Base plate of a ceiling-crawling robot; 20 a year. Datum: middle of the rear edge, x across, y forward, mm.
- Suction: 130 N toward the concrete at (0, 216), through a 34 spigot and three M3 on radius 22 (30°, 150°, 270°). Supports: y = 72 and 370.
- Two stiffeners, bonded along the face away from the concrete and held by M3 at (±36, 390) and (±77.8, 92.9), take the bending. Casters share the front holes.
- Wheel units pass through at x = ±(102.5 to 153), y = 72 ± 57. Their 19 mm motors reach inward to x = ±39.5. M3 at (±97.8, 72 ± 26) and (±157.7, 72 and 72 ± 38).
- A rear caster swings at radius 37 about (0, 10).
- Side guards: M3 at (±157.8, 153.4) and (±125.6, 259.8).
- Distance switches, 8 across, look through at (0, 362) and (±22, 70).
- A safety line's 4 mm link pulls with 430 N near the left edge.
- Damp air; low mass. Other fixing holes follow their own patterns.

The stiffeners take the bending, so the plate mainly has to locate things and stay light. I use 3 mm phenolic laminate: half the mass of aluminium, and little affected by damp. A router cuts the outline, windows and holes from one sheet, so all positions share one set-up.

The plate is 400 long and 344 wide. From y = 152 it tapers to 172 at the nose, where only the casters need width. Each wheel window is 124 by 50.9, which leaves 0.2 beside the unit, and a 21 mm slot continues inward for the motor. A rear notch of radius 43 clears the caster's swing by 6.

The safety link gets a 6 mm eye, its centre 13 from the left edge. At 430 N it bears with 430 / (4 x 3) = 36 MPa, and 10 mm of laminate remain between hole and edge. The motor spigot's hole is 34.1, so the spigot centres the impeller and the screws only clamp.

CAD program (CadQuery, mm):

```python
"""Chassis plate."""

from math import atan2, cos, degrees, radians, sin
import cadquery as cq

PLATE_L, PLATE_W, PLATE_T, NOSE_W, TAPER_Y, CORNER_R = 400, 344, 3, 172, 152, 10
FACE = PLATE_T / 2
TAPER = degrees(atan2((PLATE_W - NOSE_W) / 2, PLATE_L - TAPER_Y))
WINDOW_L, WINDOW_R, WINDOW_PLAY = 124, 6, 0.2
SLOT_X, SLOT_W = 37, 21  # lets the gearmotor through
NOTCH_R = 43
SAFETY_EYE_D, SAFETY_EYE_SW = 6, (40, 13)  # under the left arch, for the safety line's 4 mm quick link
M3_HOLE = 3.4
SPAR_HOLES = 300
SPAR_SPLAY = 8
DRIVE_Y = 72
WHEEL_X = 121
WEB, INNER_X, OUTER_X = 5, 107.5, 148  # the carriers' faces that look at the wheels
CARRIER_SCREW_X, INNER_SCREWS, OUTER_SCREWS = 9.7, (-26, 26), (-38, 0, 38)
FAN_Y = 216
COVER_SCREW_R = 127.5
COVER_SCREWS = range(30, 360, 60)
HOLDER_PILOT_D = 34
HOLDER_SCREW_R = 22
HOLDER_SCREWS = (30, 150, 270)
HOUSING_LEGS = (30, 150, 270)
LEG_R = 30
MEMBER_SCREWS = ((57, 8), (47, 40), (94, 22))
SWIVEL_Y = 10
ARCH_SCREWS, ARCH_PEGS, PEG_D = ((6, 13), (117, 8.5)), ((16, 13), (125.5, 8.5)), 3.8
CONVERTER_Y = 139
CONVERTER_POSTS = (112, 46)
DRIVER_HOLES = 36
DRIVER_X = 87
DRIVER_Y = 134
SENSORS = ((0, 362, 90), (22, 70, 180), (-22, 70, 0))  # x, y, and the way to the screw
SENSOR_D = 8
SENSOR_EAR = 10
CASTER_X = 36
CASTER_Y = 390
UP = (0, 0, 1)
SIDES = (1, -1)


def polar(r, angle):
    return r * cos(radians(angle)), r * sin(radians(angle))


def grid(width, length):
    return [(i * width / 2, j * length / 2) for i in SIDES for j in SIDES]


def arch_plane(side):
    return cq.Plane((side * PLATE_W / 2, TAPER_Y, 0), (-side * sin(radians(TAPER)), cos(radians(TAPER)), 0), UP)


def on_arch(side, s, w):
    return arch_plane(side).toWorldCoords((s, side * w, 0)).toTuple()[:2]


WINDOW_X = (INNER_X - WEB - WINDOW_PLAY, OUTER_X + WEB + WINDOW_PLAY)
HOLDER_HOLE, SENSOR_WINDOW = HOLDER_PILOT_D + 0.1, SENSOR_D + 0.2
STEM_HOLES = [(side * CASTER_X, CASTER_Y) for side in SIDES]
SPAR_SCREWS = [(side * (CASTER_X + SPAR_HOLES * sin(radians(SPAR_SPLAY))), CASTER_Y - SPAR_HOLES * cos(radians(SPAR_SPLAY))) for side in SIDES]
MEMBER_HOLES = [(side * x, y) for side in SIDES for x, y in MEMBER_SCREWS]
COVER_HOLES = [(x, FAN_Y + y) for x, y in (polar(COVER_SCREW_R, a) for a in COVER_SCREWS)]
RISER_HOLES = [(x, CONVERTER_Y + y) for x, y in grid(*CONVERTER_POSTS)] + [(side * DRIVER_X, DRIVER_Y + k * DRIVER_HOLES / 2) for side in SIDES for k in SIDES]
INNER_HOLES = [(side * (INNER_X - CARRIER_SCREW_X), DRIVE_Y + y) for side in SIDES for y in INNER_SCREWS]
OUTER_HOLES = [(side * (OUTER_X + CARRIER_SCREW_X), DRIVE_Y + y) for side in SIDES for y in OUTER_SCREWS]
HOLDER_HOLES, LEG_HOLES = ([(x, FAN_Y + y) for x, y in (polar(r, a) for a in angles)] for r, angles in ((HOLDER_SCREW_R, HOLDER_SCREWS), (LEG_R, HOUSING_LEGS)))
ARCH_HOLES, PEG_HOLES = ([on_arch(side, *sw) for side in SIDES for sw in spots] for spots in (ARCH_SCREWS, ARCH_PEGS))
SAFETY_EYE = on_arch(-1, *SAFETY_EYE_SW)
SENSOR_HOLES = [(x + polar(SENSOR_EAR, a)[0], y + polar(SENSOR_EAR, a)[1]) for x, y, a in SENSORS]
PLATE_HOLES = {PEG_D + 0.4: PEG_HOLES, M3_HOLE: MEMBER_HOLES + INNER_HOLES + OUTER_HOLES + RISER_HOLES + ARCH_HOLES + COVER_HOLES + HOLDER_HOLES + LEG_HOLES + STEM_HOLES + SPAR_SCREWS + SENSOR_HOLES}

windows = (
    cq.Workplane("XY")
    .pushPoints([(side * sum(WINDOW_X) / 2, DRIVE_Y) for side in SIDES])
    .box(WINDOW_X[1] - WINDOW_X[0], WINDOW_L, PLATE_T)
    .edges("|Z")
    .fillet(WINDOW_R)
)
slots = (
    cq.Workplane("XY")
    .pushPoints([(side * (SLOT_X + WHEEL_X) / 2, DRIVE_Y) for side in SIDES])
    .box(WHEEL_X - SLOT_X, SLOT_W, PLATE_T)
    .edges("|Z")
    .fillet(3)
)

plate = (
    cq.Workplane("XY", origin=(0, 0, -FACE))
    .polyline([(-PLATE_W / 2, 0), (PLATE_W / 2, 0), (PLATE_W / 2, TAPER_Y), (NOSE_W / 2, PLATE_L), (-NOSE_W / 2, PLATE_L), (-PLATE_W / 2, TAPER_Y)])
    .close()
    .extrude(PLATE_T)
    .edges("|Z").edges("<Y").fillet(CORNER_R)
    .edges("|Z").edges(">Y").fillet(2)
    .moveTo(-NOTCH_R, -NOTCH_R)
    .lineTo(-NOTCH_R, SWIVEL_Y)
    .threePointArc((0, SWIVEL_Y + NOTCH_R), (NOTCH_R, SWIVEL_Y))
    .lineTo(NOTCH_R, -NOTCH_R)
    .close()
    .cutBlind(PLATE_T)
    .cut(windows)
    .cut(slots)
    .pushPoints([(0, FAN_Y)]).circle(HOLDER_HOLE / 2).cutBlind(PLATE_T)
    .pushPoints([(x, y) for x, y, _ in SENSORS]).circle(SENSOR_WINDOW / 2).cutBlind(PLATE_T)
    .pushPoints([SAFETY_EYE]).circle(SAFETY_EYE_D / 2).cutBlind(PLATE_T)
)
for d, spots in PLATE_HOLES.items():
    plate = plate.pushPoints(spots).circle(d / 2).cutBlind(PLATE_T)

result = plate
```
